A tall sheet-metal housing stands on a robot's base plate. When someone pushes it near the top, its foot tries to lift. Three of these pieces, one each at front, left and right, hold the foot down.

- Datum: the housing's inner face, the base plate's top, and the middle of the wall.
- The housing is 1.5 mm sheet, with 4.5 mm holes 40 mm either side of the middle and 12 mm up. Its screws go in from outside, and no hand reaches behind them.
- The base plate has M4 threads 25 mm either side of the middle, 15 mm in.
- Pull: 200 N upward at one piece, from a 150 N push 0.49 m above the base plate; the housing is 0.37 m wide.
- Room: 31.5 mm inward, where an air opening in the base plate starts, and 21 mm up, where the housing's air slots start; the wall is flat for 170 mm.
- 180 a year.

The pull runs up the wall and has to turn the corner to the base screws. A bent angle does that in one piece; I laser-cut it from 2 mm S235 and zinc plate it.

Its weak place is the foot at the screw line: 200 N × 15 mm on 95 mm of remaining width gives 47 MPa, far below yield.

The angle is 104 mm long, so that the wall screws at ±40 mm have metal round them. The base screws sit between them, at ±25, where a driver reaches them past the wall nuts. The foot is 24 mm deep and ends before the air opening; the upright leg is 20 mm high.

Since nobody can hold a nut behind the housing, the leg has 5.4 mm holes for press-in M4 nuts. The foot has plain 4.5 mm holes, which let the cleat shift 0.25 mm each way while it is set. It is tightened before the housing comes down over it, since no hand gets to its screws afterwards; the housing's own 4.5 mm holes take up what is left.

The part in build123d (millimetres):

```python
"""Shell cleat. Ties the housing's foot to the base plate, so that a push near the top does not lift it."""

from build123d import *

def row(x, y=0):
    return [(x, y), (-x, y)]


COVER_T = 2
LIP_SCREW = 40
CLEAT, CLEAT_HOLE, CLEAT_FOOT = (104, 24, 20), 12, row(25, 15)
CLEAR = {3: 3.4, 4: 4.5, 5: 5.5, 6: 6.6, 8: 9, 10: 10.5, 12: 12.5}
CLINCH = {4: (5.4, 7.9, 2), 5: (6.4, 8.7, 2), 6: (8.7, 11, 4), 8: (10.5, 12.7, 5.5)}  # hole, body, height


def up(spots, z=0):
    return [Pos(x, y, z) for x, y in spots]


def on(frames, places):
    """Each place in each frame."""
    return [f * p for f in frames for p in places]


def holes(d, places, depth=8):
    with Locations(*places):
        Hole(d / 2, depth)


def folded(plane, line, t):
    """Section of bent sheet, t thick, that lies to the left of the line; the inside radius is t."""
    near = [Vector(p) for p in line]
    ways = [(b - a).normalized() for a, b in zip(near, near[1:])]
    left = [Vector(-w.Y, w.X) for w in ways]
    far = [p + (a + b) * (t / (1 + a.dot(b))) for p, a, b in zip(near, [left[0], *left], [*left, left[-1]])]
    outside = [a.cross(b).Z > 0 for a, b in zip(ways, ways[1:])]
    with BuildSketch(plane) as section:
        with BuildLine():
            FilletPolyline(near, radius=[2 * t if o else t for o in outside])
            FilletPolyline(far, radius=[t if o else 2 * t for o in outside])
            Line(near[0], far[0])
            Line(near[-1], far[-1])
        make_face()
    return section.sketch


long, foot, high = CLEAT
with BuildPart() as cleat:
    extrude(folded(Plane.YZ, [(0, high), (0, 0), (foot, 0)], COVER_T), long / 2, both=True)
    holes(CLEAR[4], up(CLEAT_FOOT))
    holes(CLINCH[4][0], on([Rot(90, 0, 0)], up(row(LIP_SCREW, CLEAT_HOLE))))

result = cleat.part
```
